On our surface grinder a sloping sheet-steel tray catches what drips off the splash door and leads it back into the tank in the base. The tray's left end is open, and water leaving there would land partly on the tank's rim and run down outside. Please design the piece that closes it.

Depths count from the base's outer front face, heights from the floor. The tray is 3 mm thick. Its underside runs from depth 5, height 818 down to height 785, slopes to depth 115, height 735, then drops to height 700. It ends flush with a cast apron, which fills depths -40 to 5 and heights 560 to 820. The tank's rim, 35 mm wide, lies at height 645.

A travelling hood passes over: stay below height 850, and below 805 between depths 70 and 140. Expect coolant and grit, but no load. We need 40 a year.

The open end needs a dam that stands higher than the water on the slope. A flat plate does this, so it is laser-cut from S235, with no bends. At 3 mm it matches the tray's sheet, to which it is welded; the two are then painted, which also covers the weld.

The upper edge falls from height 820 at the apron to 748 at the inner end, roughly parallel to the tray. It stands 13 to 15 mm above the sloping surface, enough to turn a film of drips back toward the tank. It also stays 30 mm under the hood's limit.

At the inner end the plate reaches depth 121, 3 mm past the tray's outer face, which leaves a ledge for the weld. Its lower edge at 685 is 15 mm below the tray and 40 mm above the tank's rim. Toward the front it covers the upper part of the apron's end. The corners are rounded 4 and 8 mm.

The model, in FreeCAD:

```python
"""Tray end."""

import FreeCAD as App
import Part
from FreeCAD import Vector

APRON_Y = -40
APRON_Z = (560, 820)
SHEET = 3  # the plate's open edges are dressed 0.3 by hand before painting, and drawn sharp
FRONT_TRAY_Y, TRAY_END_Z = 115, (685, 748)


def corner_edges(shape):
    """The edges that run through the thickness of the sheet."""
    return [e for e in shape.Edges if abs(e.CenterOfMass.x + SHEET / 2) < 1e-4]


(low, high), edge = TRAY_END_Z, FRONT_TRAY_Y + 2 * SHEET
corners = [(APRON_Y, low), (edge, low), (edge, high), (APRON_Y + 10, APRON_Z[1]), (APRON_Y, APRON_Z[1])]
points = [Vector(-SHEET, y, z) for y, z in corners]
p = Part.Face(Part.makePolygon(points + points[:1])).extrude(Vector(SHEET, 0, 0))
p = p.makeFillet(8, [e for e in corner_edges(p) if e.CenterOfMass.y > APRON_Y + 1])
p = p.makeFillet(4, [e for e in corner_edges(p) if e.CenterOfMass.y < APRON_Y + 1])

result = p
Part.show(result)
```
